Two chains lift a forklift's carriage. They need a cross member to pull on.

Datum: the back face of the carriage's lower fork rail, and the truck's middle.

- Two upright cheeks stand with their inner faces 310 mm either side of the middle.
- The chains come down 68 mm either side of the middle, 102 mm behind the datum. Each ends in an M16 stud, 24 mm long, and pulls up to 12 kN.
- The member lies level. A steel bar 60 mm deep lies on its top, against the rail and along the full width. The rail's back face reaches 10 mm below that bar.
- The carriage passes a fixed column: a half-round of 52 mm radius, centred 158 mm behind the datum.
- Rollers on the cheeks, 175 mm behind the datum, twist the cheeks under load.
- 150 a year.

The pull wants a stiff plate close to the rail, so I lay 30 mm S355 flat between the cheeks and weld it along its front to the bar and the rail. The three then bend as one girder.

The plate would hold even alone. The moment is 12 kN × 242 mm = 2.9 kN m. The narrowest section in the middle is 100 × 30 mm, with a modulus of 15,000 mm³, which gives 194 MPa.

A round notch of 58 mm radius passes the column with 6 mm all round. The plate is 123 mm deep at the chains and tapers to 75 mm at the cheeks. The narrow ends keep its welds away from the rollers, where the cheeks twist most.

The M16 threads go through the plate, so the 24 mm studs engage fully. Flame cutting gives the outline, tapping follows, and paint comes with the carriage.

The part in CadQuery (millimetres):

```python
"""Carriage tie, drawn from its underside. y runs to the rear; the datum, the rail's back face, lies at y = -73."""

import math
import cadquery as cq

RAM_Y = 85
CHAIN_X = 68
CHAIN_PITCH = 15.875
WRAP_LINKS = 11
CHAIN_R = CHAIN_PITCH / 2 / math.sin(math.pi / 2 / WRAP_LINKS)
CHEEK_X = 310
TIE_T, TIE_BACK, TIE_NOTCH_R = 30, 50, 58
TIE_TAPER_X, TIE_END_Y = 100, 2  # the tie's ends are narrow, so that the rollers' twist of the cheeks stays out of its seams
RAIL_Y = (-123, -73)

notch = cq.Workplane("XY").center(0, RAM_Y).circle(TIE_NOTCH_R).extrude(TIE_T)

tie = (
    cq.Workplane("XY")
    .polyline([
        (CHEEK_X, RAIL_Y[1]),
        (CHEEK_X, TIE_END_Y),
        (TIE_TAPER_X, TIE_BACK),
        (-TIE_TAPER_X, TIE_BACK),
        (-CHEEK_X, TIE_END_Y),
        (-CHEEK_X, RAIL_Y[1]),
    ])
    .close()
    .pushPoints([(-CHAIN_X, RAM_Y - CHAIN_R), (CHAIN_X, RAM_Y - CHAIN_R)])
    .circle(16 / 2)
    .extrude(TIE_T)
    .cut(notch)
)

result = tie
```
